- Links the shaft, magnet ring and propeller of a drone motor whose outside turns, at up to 30,000 rpm.
- Heights in mm above the motor's mounting face.
- Shaft: pressed in from below, seat 5.53 across, its collar stopping at 19.
- Propeller: sits at 24, clamped by a nut, hub 13.5 across.
- Steel ring: bore 26.6, outside 28.4, from 5 to 16, pushed on from below.
- Magnets: 14 inside the ring, 4.3 wide, tops at 13.2. They must end up evenly spaced.
- Fixed parts underneath: the stator's iron core, 22 across from 6.2 to 13.2, coils up to 14.9 within a radius of 10.3, and a tube 11 across up to 16.7.
- Torque 0.18 N m at peak, lift 16 N.
- The coils need cooling air. Dust and grass get in.
- Yearly need: 4,000.

Balance rules this piece, so the hub bore and the ring's seat are turned in one chucking. Aluminium 7075 keeps the spinning mass low.

The shaft's seat is 0.03 mm larger than the 5.5 mm bore, and its collar meets the hub's face at 19 mm. The propeller nut therefore pulls the press fit home. The steel ring goes on a spigot 0.04 mm larger than its bore, up to a shoulder at 16 mm.

Fourteen pockets, 4.4 mm wide and 1.5 mm deep, are milled into the spigot's lower edge. The teeth between them space the magnets during gluing.

Five windows let air through and leave spokes 1.8 mm wide and about as thick. Peak torque puts 180 / 12.3 / 5 = 2.9 N on each spoke's outer end, or about 19 MPa at its root. The top slopes from the rim at 18 mm up to the hub, and the underside follows it clear of coils and tube.

CAD program (CadQuery, mm):

```python
"""Bell top."""

import cadquery as cq

BELL_D, RIM_Z, SEAT_Z, SEAT_D = 29, 18, 24, 10.5
DOME_Z = 20.6  # where the spokes meet the propeller's seat
SPOKES, SPOKE_W = 5, 1.8
WINDOW_IN, WINDOW_OUT = 6, 12.3
RING_BORE = 26.6
RING_Z = 5
RING_H = 11
RING_PRESS = 0.04
STATOR_Z = 6.2
STATOR_H = 7
MAGNETS = 14
MAGNET_W = 4.3
POCKET_W, POCKET_H = MAGNET_W + 0.1, 1.5  # the teeth between these pockets of the bell space the magnets
POCKET_Z = STATOR_Z + STATOR_H
SPIGOT_Z = POCKET_Z - POCKET_H
LEAD_IN = 0.3  # chamfer of seats and bores
HUB_Z, HUB_BORE, HUB_FACE_D, EAVE_Z = 19, 5.5, 9, 16.4  # inside of the bell


def bell_windows():
    """The openings between the spokes."""
    return (
        cq.Workplane("XY", origin=(0, 0, EAVE_Z))
        .circle(WINDOW_OUT)
        .circle(WINDOW_IN)
        .extrude(SEAT_Z - EAVE_Z)
        .polarArray((WINDOW_IN + WINDOW_OUT) / 2, 0, 360, SPOKES)
        .rect(WINDOW_OUT - WINDOW_IN + 2, SPOKE_W)
        .cutThruAll()
        .edges("|Z")
        .fillet(1.2)
    )


r, spigot, bore, rim = BELL_D / 2, (RING_BORE + RING_PRESS) / 2, HUB_BORE / 2, RING_Z + RING_H
bell = (
    cq.Workplane("XZ")
    .polyline([(WINDOW_OUT, SPIGOT_Z), (spigot - LEAD_IN, SPIGOT_Z), (spigot, SPIGOT_Z + LEAD_IN), (spigot, rim), (r, rim), (r, RIM_Z - 0.7), (r - 0.7, RIM_Z),
               (WINDOW_OUT + 0.5, RIM_Z), (SEAT_D / 2, DOME_Z), (SEAT_D / 2, SEAT_Z), (bore, SEAT_Z), (bore, HUB_Z + LEAD_IN), (bore + LEAD_IN, HUB_Z),
               (HUB_FACE_D / 2, HUB_Z), (WINDOW_OUT, EAVE_Z)])
    .close()
    .revolve(360, (0, 0, 0), (0, 1, 0))
)
pockets = (
    cq.Workplane("XY", origin=(0, 0, SPIGOT_Z))
    .polarArray(RING_BORE / 2, 0, 360, MAGNETS)
    .rect(4, POCKET_W)
    .extrude(POCKET_H)
)

result = bell.cut(bell_windows()).cut(pockets)
```
